- Closes one air cylinder, feeds it and carries its adjustable stop.
- Datum: end plane of the tube, outward positive. Tube 50.8 mm bore, 52.6 outside. Its last 2.2 mm will be rolled inward by 1 mm to hold the cap for good. A retainer ring, 52.9 mm in the bore, then slides over the cap onto the tube.
- O-ring 47 × 2 mm against the tube's bore.
- The piston's face stops at -13.45, and must be able to go 1.6 mm further with the stop backed off. Air must still reach it when it rests on the cap.
- Stop: 7/16-20 screw on the axis, up to 6.7 kN outward. Outside, a 17.46 mm jam nut presses a 17.3 mm steel ring, 2.1 thick, round a rubber washer; the ring must be centred and stand proud.
- One port square to the axis for an R 1/4 fitting; the shop has only parallel taps.
- 10.3 bar, damp air. 4,000 a year.

Nearly everything here is round about one axis, so the cap is turned from 6061-T6 and anodised against damp.

The inner face lies at -11.85, which gives the piston its extra 1.6 mm. A recess, 44 mm across and 1 mm deep, lets air act on a piston resting there.

- **Joint:** a 2.2 mm groove takes the tube's end, and the cap's own rim is rolled over it.
- **Seal:** the O-ring groove has a 47.6 mm floor, leaving 1.6 mm for a 2 mm cord, a 20% squeeze.
- **Stop:** 18 mm of thread carries the screw in aluminium. Inside it, a 14 mm relief shortens the tapping. Outside, a 17.5 mm seat, 1.6 deep, centres the steel ring and leaves it 0.5 mm proud.
- **Air:** the Rp 1/4 port is drilled 16 mm deep and stops short of the stop's thread. A 5 mm passage, 13 mm off the axis, joins it to the chamber.

CAD program (FreeCAD, mm):

```python
"""End cap. Along Z from the inner face, the port toward +X; rolled: with its rim closed over the tube's end."""

from math import pi

import FreeCAD as App
import Part
from FreeCAD import Vector

INCH = 25.4
UNF_7_16 = (11.11, INCH / 20)  # 7/16-20 UNF
PIPE_1_4 = (13.16, INCH / 19)
SWING = 45
MODULE = 2
TEETH = 20
PITCH_R = MODULE * TEETH / 2
MM_A_DEGREE = PITCH_R * pi / 180
STROKE = SWING * MM_A_DEGREE
WIDTH = 76.2
EDGE = 0.3
LEAD_IN = 0.5
LIP_SEAT_DEPTH = 3.1
TUBE_X = WIDTH / 2 - LIP_SEAT_DEPTH
RACK_L = 2 * TUBE_X  # the rack's length between the two pistons
BORE = 50.8
PISTON_T = 11.5
HUB_L = 12
PISTON_L = HUB_L + PISTON_T
PISTON_FACE = RACK_L / 2 + PISTON_L
TUBE_D = 52.6
JOINT_X = 79.8  # where the tube ends against the cap's shoulder
ROLL_W, ROLL_DEPTH = 2.2, 1  # the groove that the tube is rolled into
BEAD_W, VEE_W, VEE_DEPTH = 0.9, 1.7, 0.9  # the cap's rim, rolled over the tube's end
CAP_END_X = 101.6
OVERTRAVEL = 1.6  # 4.6 degrees a side with the stop screw backed off
CAP_X = PISTON_FACE + STROKE / 2 + OVERTRAVEL
CAP_L = CAP_END_X - CAP_X
CAP_SHOULDER = JOINT_X - CAP_X
CAP_SPIGOT_D = BORE - 0.05
CAP_CHAMFER = 0.8
ORING_GROOVE_D, ORING_GROOVE_W, ORING_GROOVE_AT = 47.6, 2.7, 3
PORT_AT = CAP_L - 10.8
PORT_CSK_D = 15
PORT_DRILL, PORT_THREAD_DEPTH, PORT_DEPTH = 11.5, 11, 16
PASSAGE_D, PASSAGE_R = 5, 13
RELIEF_D, RELIEF_DEPTH = 14, 14
RECESS_D, RECESS_DEPTH = 44, 1  # lets air reach a piston that lies against the cap
SEAL_SEAT_D, SEAL_SEAT_DEPTH = 17.5, 1.6

rolled = True

spigot, outer = CAP_SPIGOT_D / 2, TUBE_D / 2
floor, over = BORE / 2 - ROLL_DEPTH, outer - ROLL_DEPTH
rim = [(outer, CAP_SHOULDER)]
if rolled:
    bead, vee = CAP_SHOULDER - BEAD_W, CAP_SHOULDER - 0.2
    rim = [(over, CAP_SHOULDER), (over, bead), (outer - 0.4, bead), (outer, bead + 0.4), (outer, vee),
           (outer - VEE_DEPTH, vee + VEE_W - 0.3), (outer, vee + VEE_W)]

# O-ring groove in the spigot
groove = [(spigot, ORING_GROOVE_AT), (ORING_GROOVE_D / 2, ORING_GROOVE_AT),
          (ORING_GROOVE_D / 2, ORING_GROOVE_AT + ORING_GROOVE_W), (spigot, ORING_GROOVE_AT + ORING_GROOVE_W)]

# Stepped bore, from the outer end down to the inner face
seat, thread = SEAL_SEAT_D / 2, UNF_7_16[0] / 2
seat_z = CAP_L - SEAL_SEAT_DEPTH
bore = [(seat + EDGE, CAP_L), (seat, CAP_L - EDGE), (seat, seat_z),
        (thread + EDGE, seat_z), (thread, seat_z - EDGE), (thread, RELIEF_DEPTH),
        (RELIEF_D / 2, RELIEF_DEPTH), (RELIEF_D / 2, RECESS_DEPTH),
        (RECESS_D / 2, RECESS_DEPTH), (RECESS_D / 2, 0)]

outline = [(spigot - LEAD_IN, 0), (spigot, 2 * LEAD_IN), *groove, (spigot, CAP_SHOULDER - ROLL_W),
           (floor, CAP_SHOULDER - ROLL_W), (floor, CAP_SHOULDER), *rim,
           (outer, CAP_L - CAP_CHAMFER), (outer - CAP_CHAMFER, CAP_L), *bore]
points = [Vector(x, 0, z) for x, z in outline]
profile = Part.Face(Part.makePolygon(points + points[:1]))
cap = profile.revolve(Vector(0, 0, 0), Vector(0, 0, 1), 360)

# Port, its tools starting clear of the outside
clear = 1
start, inward = Vector(outer + clear, 0, PORT_AT), Vector(-1, 0, 0)
csk_r = PORT_CSK_D / 2 + clear  # 90 degree countersink
cap = cap.cut(Part.makeCylinder(PIPE_1_4[0] / 2, PORT_THREAD_DEPTH + clear, start, inward))
cap = cap.cut(Part.makeCone(csk_r, 0, csk_r, start, inward))
cap = cap.cut(Part.makeCylinder(PORT_DRILL / 2, PORT_DEPTH + clear, start, inward))

# Passage from the inner face into the port
cap = cap.cut(Part.makeCylinder(PASSAGE_D / 2, PORT_AT + clear, Vector(PASSAGE_R, 0, -clear)))

result = cap
Part.show(result)
```
